- Three of these in a row slow a toy's motor, each by 3:1. One shape must serve all three places: 300,000 a year.
- Each spins freely on a fixed steel pin of 1.5 mm, between two bosses 3.1 mm across whose faces are 6.3 mm apart. The first face is the datum.
- Driver: 10 teeth, module 0.4, 20 degrees, shift +0.3, centre 8.05 mm away. Its teeth cover at least -0.25 to 2.75 mm.
- Driven wheel: 30 teeth, same module, shift -0.3, 8.05 mm away on the other side. Its teeth lie from 2.95 to 4.95 mm, and in the last place to 6.15 mm.
- Casing walls run 6.7 mm from the axis.
- Worst load, in the last place when a child shoves the toy: 20 N at the small teeth, 6.7 N at the large ones.

The two meshes lie side by side along the pin, so the gear is a 30-tooth wheel and a 10-tooth pinion in one piece. Acetal slides well on steel and needs no bushing.

The wheel's face is 2 mm. At 6.7 N and a form factor of 0.30, its teeth see 6.7 / (2 x 0.4 x 0.30) = 28 MPa, well under the 65 that acetal bears. It clears the next wheel by 0.8 mm. The pinion is 4 mm long, so it covers even the wide wheel in the last place, to within its float. Its +0.3 shift limits undercut and thickens its teeth, which are still to be tested at 20 N.

Overall length is 6 mm, which leaves 0.3 mm of float. The bore is 1.58 mm, for 0.08 mm of play.

The wheel's back is sunk 0.6 mm inside the rim. The gate sits in this well, so its stub stays below the face, while a central ring 3.8 mm across runs against the boss.

The model, in FreeCAD:

```python
"""Compound gear."""

import math
import FreeCAD as App
import Part
from FreeCAD import Vector

RIB_DRAFT = 0.5
LEAD_IN = 0.3
GEAR_MODULE = 0.4
PRESSURE_ANGLE = 20
PINION_TEETH = 10
WHEEL_TEETH = 30
SHIFT = 0.3
TOOTH_THINNING = 0.03
ROOT_FILLET = 0.3 * GEAR_MODULE
PINION_ADDENDUM, WHEEL_ADDENDUM, DEDENDUM = 1.05, 1.1, 1.3  # modules: the contact ratio is 1.4, and 1.1 with all play taken up
GEAR_FACE = 2.0
GEAR_L = 6.0
GEAR_BORE = 1.58
WEB_D, THRUST_D, GATE_WELL = 8.5, 3.8, 0.6  # each wheel's back is sunk inside its rim, so that the gate's stub stays under its face
SIDES = (1, -1)


def tan(degrees):
    return math.tan(math.radians(degrees))


def polar(radius, degrees):
    return Vector(radius * math.cos(math.radians(degrees)), radius * math.sin(math.radians(degrees)), 0)


def post(tip_d, foot_z, tip_z, angle=RIB_DRAFT):
    """A round boss or cored hole that narrows from its foot to its tip."""
    height = abs(tip_z - foot_z)
    radii = (tip_d / 2 + height * tan(angle), tip_d / 2)
    return Part.makeCone(*(radii if tip_z > foot_z else radii[::-1]), height, Vector(0, 0, min(foot_z, tip_z)))


def seat(d, mouth_z, floor_z, mouth=LEAD_IN):
    """A straight hole with a lead-in at its mouth."""
    hole = Part.makeCylinder(d / 2, abs(floor_z - mouth_z), Vector(0, 0, min(mouth_z, floor_z)))
    return hole.fuse(post(d, mouth_z, mouth_z + math.copysign(mouth, floor_z - mouth_z), angle=30))


def gear_outline(teeth, shift, addendum, thinning=0.0, start_angle=0.0):
    """Involute teeth, with radial flanks under the base circle."""
    angle, pitch_r = math.radians(PRESSURE_ANGLE), GEAR_MODULE * teeth / 2
    base_r, tip_r, root_r = pitch_r * math.cos(angle), pitch_r + GEAR_MODULE * (addendum + shift), pitch_r - GEAR_MODULE * (DEDENDUM - shift)

    def half_angle(radius):
        roll = math.acos(min(base_r / radius, 1))
        return math.degrees((math.pi / 2 + 2 * shift * math.tan(angle) - thinning / GEAR_MODULE) / teeth + math.tan(angle) - angle - math.tan(roll) + roll)

    radii = [base_r + (tip_r - base_r) * step / 4 for step in range(5)]
    # each root fillet touches the radial flank and the outside of the root circle
    fillet_centre_r = root_r + ROOT_FILLET
    fillet_angle = math.degrees(math.asin(ROOT_FILLET / fillet_centre_r))
    flank_r = math.sqrt(fillet_centre_r**2 - ROOT_FILLET**2)
    root_angle = half_angle(base_r) + fillet_angle
    tip_angle = half_angle(tip_r)

    edges = []
    for tooth in range(teeth):
        centre = start_angle + tooth * 360 / teeth
        for side in SIDES:
            flank = centre + side * half_angle(base_r)
            fillet_centre = polar(fillet_centre_r, centre + side * root_angle)
            root_point = polar(root_r, centre + side * root_angle)
            flank_point = polar(flank_r, flank)
            towards_corner = (root_point - fillet_centre) + (flank_point - fillet_centre)
            towards_corner.normalize()
            edges.append(Part.Arc(root_point, fillet_centre + towards_corner * ROOT_FILLET, flank_point).toShape())
            edges.append(Part.LineSegment(flank_point, polar(base_r, flank)).toShape())
            involute = Part.BSplineCurve()
            involute.interpolate([polar(radius, centre + side * half_angle(radius)) for radius in radii])
            edges.append(involute.toShape())
        edges.append(Part.Arc(polar(tip_r, centre - tip_angle), polar(tip_r, centre), polar(tip_r, centre + tip_angle)).toShape())
        gap = centre + 180 / teeth
        half_gap = 180 / teeth - root_angle
        edges.append(Part.Arc(polar(root_r, gap - half_gap), polar(root_r, gap), polar(root_r, gap + half_gap)).toShape())
    return Part.Face(Part.Wire(Part.sortEdges(edges)[0]))


def pinion_outline():
    return gear_outline(PINION_TEETH, SHIFT, PINION_ADDENDUM)


def wheel_outline():
    return gear_outline(WHEEL_TEETH, -SHIFT, WHEEL_ADDENDUM, TOOTH_THINNING, 180 / WHEEL_TEETH)


def make_compound_gear():
    """Its origin is the middle of the wheel's back, 0.15 mm in from the first boss's face when the float is shared evenly; the pinion points to +z."""
    gear = wheel_outline().extrude(Vector(0, 0, GEAR_FACE))
    gear = gear.cut(post(WEB_D, 0, GATE_WELL, angle=5))
    gear = gear.fuse(post(THRUST_D, GATE_WELL, 0, angle=5)).removeSplitter()
    pinion = pinion_outline().translated(Vector(0, 0, GEAR_FACE)).extrude(Vector(0, 0, GEAR_L - GEAR_FACE))
    gear = gear.fuse(pinion).removeSplitter()
    return gear.cut(seat(GEAR_BORE, 0, GEAR_L)).removeSplitter()


result = make_compound_gear()
Part.show(result)
```
